The right side of a freezer's base, 720 mm deep and 363 mm high, carries half the cabinet and holds the electrics.

Datum: lower front outer corner; "in" is toward the freezer's middle.
- Load: half of 605 kg, passed to the deck's rim by three M6 screws, 12 mm up and 35, 360 and 685 mm back.
- Cabinet on top: M6 bolts from below, 33 mm in, 70 and 590 mm back. Its 1 mm drip strip reaches 27 mm back.
- Front and rear panels: 359 mm high, edge 70 mm in; screws 81 mm in, 50, 183 and 316 mm up.
- Front: switch opening 36 x 113 mm, centred 34 in, 176 up; 12 mm cable hole 45 in, 330 up.
- Rear: mains inlet 27.4 x 31.4 mm, 39 in, 118 up.
- Inside: board spacers 170, 245 and 320 back, 148 and 268 up; M4 earth studs 225, 270 and 315 back, 56 up, and 605 back, 153 up.
- 2,000 a year.

One sheet of 2 mm DC01, laser-cut, bent and powder-coated, makes the side, both corner posts and the cabinet's seat, so no separate posts have to be joined on.

- The posts are 92 mm wide. That leaves 70 mm beside the panels for switches, cable and mains inlet, and 22 mm behind each panel for its screws.
- The top flange is 48 mm wide, which puts 15 mm of sheet beyond the bolt centres.
- The lower edge has no flange and lies flat against the deck's rim. Half of 605 kg is 2,970 N, or 990 N for each of three screws; on 6 x 2 mm of hole edge that is 83 MPa.
- The top front corner is cut back 32 mm and down 4 mm. This clears the drip strip and brings the post level with the panel's top.
- Panel holes are 4 mm, for 4.8 mm tapping screws; the M6 holes are 7 mm.
- Powder all over the sheet would also cover the seats of the four earth studs, and could insulate them from the metal that they must earth. The studs are therefore pressed into the bare sheet before coating, and a cap 12 mm across masks each one's thread and its seat on the inside. The earth wires' M4 ring lugs, about 8 mm across, then lie on bare steel. Bare DC01 rusts, so what still shows round each lug is varnished once its nut is tight.

The model, in build123d:

```python
"""Right flank. The origin is the middle of the outer face; x points to the back, y down and z in."""

from build123d import *

UP, DOWN, LEFT, RIGHT, FRONT, BACK = (0, 0, 1), (0, 0, -1), (-1, 0, 0), (1, 0, 0), (0, -1, 0), (0, 1, 0)
CUT = Mode.SUBTRACT


def at(x, y, z, way=UP):
    """A place whose z axis points the given way."""
    return Location(Plane((x, y, z), BACK if way[0] else RIGHT, way))


SILL = 425
STANDOFF = 10
BASE_W, BASE_Y, BASE_D, BASE_Z, BASE_T, POST_W = 1014, 15, 720, 62, 2, 92
BASE_X, BASE_BACK, BASE_MID, BASE_H = BASE_W / 2, BASE_Y + BASE_D, BASE_Y + BASE_D / 2, SILL - BASE_Z
COVER_H = 359
COVER_T = 1.2
FRONT_Y = BASE_Y - COVER_T
FLANK_AT = {s: at(s * BASE_X, BASE_MID, BASE_Z + BASE_H / 2, (-s, 0, 0)) for s in (-1, 1)}
POST_HOLES = [(s * 426, z) for s in (-1, 1) for z in (112, 245, 378)]
FRONT_SCREWS = [at(x, FRONT_Y, z, FRONT) for x, z in POST_HOLES]
REAR_SCREWS = [at(x, BASE_BACK + COVER_T, z, BACK) for x, z in POST_HOLES]
FLANK_SCREWS = [at(s * BASE_X, BASE_MID + y, 74, (s, 0, 0)) for s in (-1, 1) for y in (-325, 0, 325)]
CABINET_BOLTS = [at(s * 474, BASE_MID + y, SILL - BASE_T, DOWN) for s in (-1, 1) for y in (-290, 230)]
HATCH_AT, HATCH_W, HATCH_H = at(473, BASE_Y, 238, FRONT), 44, 125
BASE_FEED = at(462, BASE_Y, 392, FRONT)
CONTROL_AT = at(BASE_X - STANDOFF, 260, 270, LEFT)
CONTROL_HOLES = [(x, y) for x in (-75, 0, 75) for y in (-60, 60)]
INLET_AT = at(468, BASE_BACK, 180, BACK)
EARTHS = [at(BASE_X, y, z, LEFT) for y, z in ((620, 215), (240, 118), (285, 118), (330, 118))]


def block(x0, x1, y0, y1, z0, z1, mode=Mode.ADD):
    with Locations((x0, y0, z0)):
        Box(x1 - x0, y1 - y0, z1 - z0, align=Align.MIN, mode=mode)


def drill(own, places, d, reach=8):
    """Holes under fasteners that are placed in the product, in a piece that stands at own."""
    with Locations(*[own.inverse() * place for place in places]):
        Cylinder(d / 2, 2 * reach, mode=CUT)


def outline(corners):
    """A face from (x, y) or (x, y, corner radius)."""
    turning = sum(a[0] * b[1] - a[1] * b[0] for a, b in zip(corners, corners[1:] + corners[:1]))
    with BuildSketch() as s:
        Polygon(*[c[:2] for c in (corners if turning > 0 else corners[::-1])], align=None)
        for x, y, radius in (c for c in corners if len(c) == 3):
            fillet(s.vertices().sort_by_distance((x, y, 0))[0], radius)
    return s.face()


def strip(corners, t, length):
    """Bent sheet, long in z, through (x, y) or (x, y, inside radius); its thickness lies to the left."""
    path, inside = [Vector(c[:2]) for c in corners], [(*c, t)[2] for c in corners]
    lefts = [Vector(UP).cross((b - a).normalized()) for a, b in zip(path, path[1:])]
    near, far = [], []
    for point, radius, a, b in zip(path, inside, lefts[:1] + lefts, lefts + lefts[-1:]):
        radii = [(), ()] if a == b else [(radius + t,), (radius,)][:: 1 if a.cross(b).Z > 0 else -1]
        other = point + (a + b) * t / (1 + a.dot(b))
        near.append((point.X, point.Y, *radii[0]))
        far.append((other.X, other.Y, *radii[1]))
    with BuildPart() as p:
        extrude(outline(near + far[::-1]), length / 2, both=True)
    return p.part


def tray(width, height, t, walls):
    """Sheet on z = 0 with walls of these heights at +x, +y, -x and -y (0: none; negative: bent down), at a radius of t."""
    half = [width / 2, height / 2] * 2
    flat = [h - 2 * t * bool(wall) for h, wall in zip(half, walls)]
    wide = [h - (t + 0.1) * bool(wall) for h, wall in zip(half, walls)]
    with BuildPart() as p:
        block(-flat[2], flat[0], -flat[3], flat[1], 0, t)
        for k, wall in enumerate(walls):
            if wall:
                before, after = k - 1, (k + 1) % 4
                edge = half[k] - t * (wall < 0)
                bend = strip([(flat[k] - t, 0), (edge, 0), (edge, wall)], t, flat[before] + flat[after])
                with Locations(Rot(0, 0, 90 * k)):
                    add(at(0, (flat[after] - flat[before]) / 2, 0, FRONT) * bend)
                    if wall > 0:
                        block(edge - t, edge, -wide[before], wide[after], 2 * t, wall)
    return p.part


def flank(side):
    """A side of the base; its front and rear flanges are the corner posts."""
    own = FLANK_AT[side]
    with BuildPart() as p:
        add(tray(BASE_D, BASE_H, BASE_T, (POST_W, 48 * (side < 0), POST_W, 48 * (side > 0))))
        with Locations(own.inverse() * Pos(0, BASE_Y, SILL)):
            Box(2 * BASE_W, 64, 2 * (SILL - BASE_Z - COVER_H), mode=CUT)
        drill(own, FRONT_SCREWS + REAR_SCREWS, 4)
        drill(own, FLANK_SCREWS + CABINET_BOLTS, 7)
    return p.part


own = FLANK_AT[1]
with BuildPart() as p:
    add(flank(1))
    with Locations(own.inverse() * HATCH_AT):
        Box(HATCH_W - 8, HATCH_H - 12, 10, mode=CUT)
    with Locations(own.inverse() * INLET_AT):
        Box(27.4, 31.4, 10, mode=CUT)  # cut-out of a fused IEC 60320 C14 inlet
    drill(own, [CONTROL_AT * Pos(hole) for hole in CONTROL_HOLES], 4.2, 12)
    drill(own, EARTHS, 4)  # studs are pressed in before coating; thread and a 12 mm seat inside stay bare
    drill(own, [BASE_FEED], 12)

result = p.part
```
